- Two blocks carry the hinge shaft of a robot's tipping tray, one at each end; 3,000 a year.
- Datum: the hinge axis.
- Each holds a flanged ball bearing, 10 x 19 x 5 mm, pushed in from the outer side. The tray's arm turns just beyond the flange. The tray's underside lies 13 mm above the axis and turns about it.
- The mounting plate lies 29 mm below the axis and ends short of it. It offers two M4 threads, 20 and 36 mm inboard of the axis, with screws driven from above.
- A plastic shell covers the plate, with its top 19 mm above it. The block rises through a slot in it, 12 mm wide and 47 mm long, which begins 2 mm outboard of the axis. Beyond that end the shell has sloped down to more than 13 mm below the axis.
- Design load, if the tray jams in mid-stroke: 270 N across the axis at the nearer block.
- Indoor air with lint.

The axis hangs out past the plate, so the block is an eye on an overhung foot. All its outline lies in one plane. I cut it from 10 mm 6061 plate, which passes the 12 mm slot with 1 mm each side, then ream the eye and drill the foot.

The eye has a radius of 12 mm, which leaves 2.5 mm round the bearing, and at least 1 mm to the tray's underside and to the shell beyond the slot. Its seat is at least 18.99 mm, a light press that the flange backs up.

The foot is 34 mm long and 19 mm high, so its top is level with the shell and the screw heads stay in reach. At the first screw the 4.5 mm hole leaves 5.5 mm of thickness. There 270 N at 20 mm gives about 16 MPa. The neck between eye and foot, 8.8 mm deep and 10 mm thick, bears more: 270 N at up to 17 mm gives about 36 MPa. 6061-T6 yields at about 240 MPa, so the plate could be weaker, but a thinner one would leave too little beside the screws.

Black anodising protects the surface. The bearing's seat is masked, as a layer of 10 µm would narrow it by about 0.01 mm and double the press.

The model, in build123d:

```python
"""Hinge block, lying flat: x points inboard, y points up, and the hinge axis is the z axis."""

from build123d import *

CLEAR = {3: 3.4, 4: 4.5, 5: 5.5, 8: 9}
DECK_Z = 122
DECK_T = 3
DECK_TOP = DECK_Z + DECK_T
SMALL = (10, 19, 5)
TIGHT = 0.01
LEAD_IN = 0.5
SMALL_SEAT = SMALL[1] - TIGHT
HINGE_Y = -142
HINGE_Z = 154
HINGE_T = 10
HINGE_R = 12
HINGE_FOOT, HINGE_SCREWS, HINGE_TOP = (-132, -98), (-122, -106), 144


def facing(point, way):
    return Plane(origin=point, z_dir=way).location


def turned(profile):
    """A profile of (radius, height) about z."""
    with BuildPart() as part:
        with BuildSketch(Plane.XZ):
            Polygon(*profile, align=None)
        revolve(axis=Axis.Z)
    return part.part


def reamed_eye(d, thick):
    """A bore through a plate, with a lead-in at both ends."""
    return turned([(0, 0), (d / 2 + LEAD_IN, 0), (d / 2, LEAD_IN), (d / 2, thick - LEAD_IN), (d / 2 + LEAD_IN, thick), (0, thick)])


HINGE_HOLES = [y - HINGE_Y for y in HINGE_SCREWS]

seat = reamed_eye(SMALL_SEAT, HINGE_T)
near, far, foot, top = HINGE_FOOT[0] - HINGE_Y, HINGE_FOOT[1] - HINGE_Y, DECK_TOP - HINGE_Z, HINGE_TOP - HINGE_Z
with BuildPart() as part:
    with BuildSketch() as sketch:
        with BuildLine():
            ThreePointArc((HINGE_R, 0), (0, HINGE_R), (0, -HINGE_R))
            Polyline((0, -HINGE_R), (near, -HINGE_R - near / 2), (near, foot), (far, foot), (far, top), (HINGE_R, top), (HINGE_R, 0))
        make_face()
        fillet(sketch.vertices().filter_by(lambda v: (round(v.X), round(v.Y)) in ((near, -HINGE_R - near / 2), (HINGE_R, top))), 4)
    extrude(amount=HINGE_T)
    add(seat, mode=Mode.SUBTRACT)
    with Locations(*[facing((x, top, HINGE_T / 2), (0, 1, 0)) for x in HINGE_HOLES]):
        Hole(CLEAR[4] / 2, top - foot)

result = part.part
```
